Under a robot's torso hangs the waist motor, 85 mm across and 79.5 mm long, and it has to be hidden together with the gap round it. The datum is the waist axis at the underside of the torso's floor plate. The motor's housing is fixed to that plate; from its lower end a 64 mm post goes down into the pelvis, which turns ±90° against the torso and whose cover begins 92.5 mm below the datum. The chest cover has an oval opening below, 190 mm wide and 140 mm deep, centred 6 mm behind the axis. Its edge lies 25.5 mm below the floor plate at the sides and rises to about 3 mm at the front. The plate has 3.4 mm holes 53 mm to the left, to the right and behind the axis. On its left and right edges, 70 to 76 mm from the axis, stand the torso's side plates, which reach 3 mm below the datum. Fifty a year, indoors, with no load but its own weight.

One cover does both jobs: a round drum hides the motor, and an oval brim fills the chest's opening. It is fixed to the torso, because an oval brim on the pelvis would collide with the chest as soon as the waist turned.

The drum is 120 mm across and 79.5 mm high, as long as the motor, with a 1.6 mm wall. Its bottom turns in to an 88 mm hole, which passes over the motor with 1.5 mm to spare all round and stays 12 mm clear of the turning post.

The brim is 0.8 mm smaller than the opening all round, and its lower edge follows the slope of the chest.

Three bosses, 11 mm thick and 14 mm long, stand against the drum's wall and stay 5 mm clear of the motor. They take tapping screws through the floor plate, so no screw shows. A round boss alone would run only 0.1 mm into the wall, along a strip 2.2 mm wide, and driving its screw could twist it off. So a web 8 mm wide joins each boss to the wall, over its full 14 mm. Sintered PA12 makes drum, brim and bosses in one piece, which no turned or formed part could be.

CAD program (CadQuery, mm):

```python
"""Waist drum. Drawn about the waist axis, hanging from the torso floor; its brim lines the opening of the chest."""

from math import cos, radians, sin, sqrt
import cadquery as cq

WAIST_Y, WAIST_Z = 7, 736
PILOT_D, BOSS_D = 2.2, 9  # for tapping screws 2.9 in nylon and resin
REDUCER, STACK = 30, 13
BULKHEAD, WINDING, REAR_ROOM = 7.5, 3, 22.5
WAIST_POST_D = 64
WAIST_DRUM_D = 120
TORSO_LIP = 3
DRUM_POSTS = ((-53, 7), (53, 7), (0, 60))
WALL = 1.6
SEAM = 0.5
CHEST_BEVEL = ((790, 100, -36, 88, 34, 3.4, 3.3), (1120, 510, -340, 480, 34, 3.4, 3.3))  # takes the lower edge off the chest
WAISTLINE = (13, 95, 70)


def upright_oval(v, half_u, half_v, low, high):
    return cq.Workplane("XY", origin=(0, v, low)).ellipse(half_u, half_v).extrude(high - low)


def smooth(rows, count):
    """Rows at even steps between the two given ones."""
    return [[a + (b - a) * i / (count - 1) for a, b in zip(*rows)] for i in range(count)]


def section(z, half, front, back, mid, full_front, full_back):
    points = []
    for k in range(28):
        u, v = -sin(radians(k * 360 / 28)), cos(radians(k * 360 / 28))
        n, depth = (full_back, back - mid) if v > 0 else (full_front, mid - front)
        r = (abs(u) ** n + abs(v) ** n) ** (-1 / n)
        points.append(cq.Vector(half * r * u, mid + depth * r * v, z))
    return cq.Wire.assembleEdges([cq.Edge.makeSpline(points, periodic=True, parameters=list(range(29)))])


def body(rows, wall):
    """The room inside the wall of the smooth solid through the rows, shut below and above."""
    fine = smooth(rows, 600)
    low, high = rows[0][0] + wall, rows[-1][0] - wall
    laid = []
    for row in smooth(rows, 4):
        z = low + (row[0] - rows[0][0]) * (high - low) / (rows[-1][0] - rows[0][0])
        near = [(r, sqrt(wall ** 2 - (r[0] - z) ** 2)) for r in fine if abs(r[0] - z) < wall]
        laid.append((z, min(r[1] - w for r, w in near), max(r[2] + w for r, w in near), min(r[3] - w for r, w in near), *row[4:]))
    return cq.Workplane(obj=cq.Solid.makeLoft([section(*row) for row in laid]))


module_length = REAR_ROOM + REDUCER + BULKHEAD + 0.5 + STACK + 2 * WINDING
TORSO_Z = WAIST_Z + module_length

low, seats, (y, half_x, half_y) = WAIST_Z - TORSO_Z, [(px, py - WAIST_Y) for px, py in DRUM_POSTS], WAISTLINE
top = TORSO_Z - TORSO_LIP - SEAM
drum_r, floor_r = WAIST_DRUM_D / 2, WAIST_POST_D / 2 + 12

brim = (
    upright_oval(y, half_x - 0.8, half_y - 0.8, 780, top)
    .intersect(body(CHEST_BEVEL, 0.5))
    .cut(upright_oval(y, half_x - 0.8 - WALL, half_y - 0.8 - WALL, 770, top - WALL))
    .translate((0, -WAIST_Y, -TORSO_Z))
    .cut(cq.Workplane("XY", origin=(0, 0, -30)).circle(drum_r - 1).extrude(31))
)

drum = (
    cq.Workplane("XZ")
    .moveTo(floor_r, low)
    .lineTo(drum_r - 1.5, low)
    .tangentArcPoint((drum_r, low + 1.5), relative=False)
    .lineTo(drum_r, -27)
    .lineTo(drum_r - 0.6, -26.5)
    .lineTo(drum_r, -26)
    .lineTo(drum_r, 0)
    .lineTo(drum_r - WALL, 0)
    .lineTo(drum_r - WALL, low + WALL)
    .lineTo(floor_r, low + WALL)
    .close()
    .revolve(360, (0, 0), (0, 1))
)

# ties a boss to the wall, against the torque of its screw
webs = cq.Workplane("XY").polarArray((53 + drum_r - 1) / 2, 0, 180, 3).rect(drum_r - 1 - 53, 8).extrude(-14)
bosses = cq.Workplane("XY").pushPoints(seats).circle((BOSS_D + 2) / 2).extrude(-14)
pilots = cq.Workplane("XY").pushPoints(seats).circle(PILOT_D / 2).extrude(-10)

result = drum.union(brim).union(webs).union(bosses).cut(pilots)
```
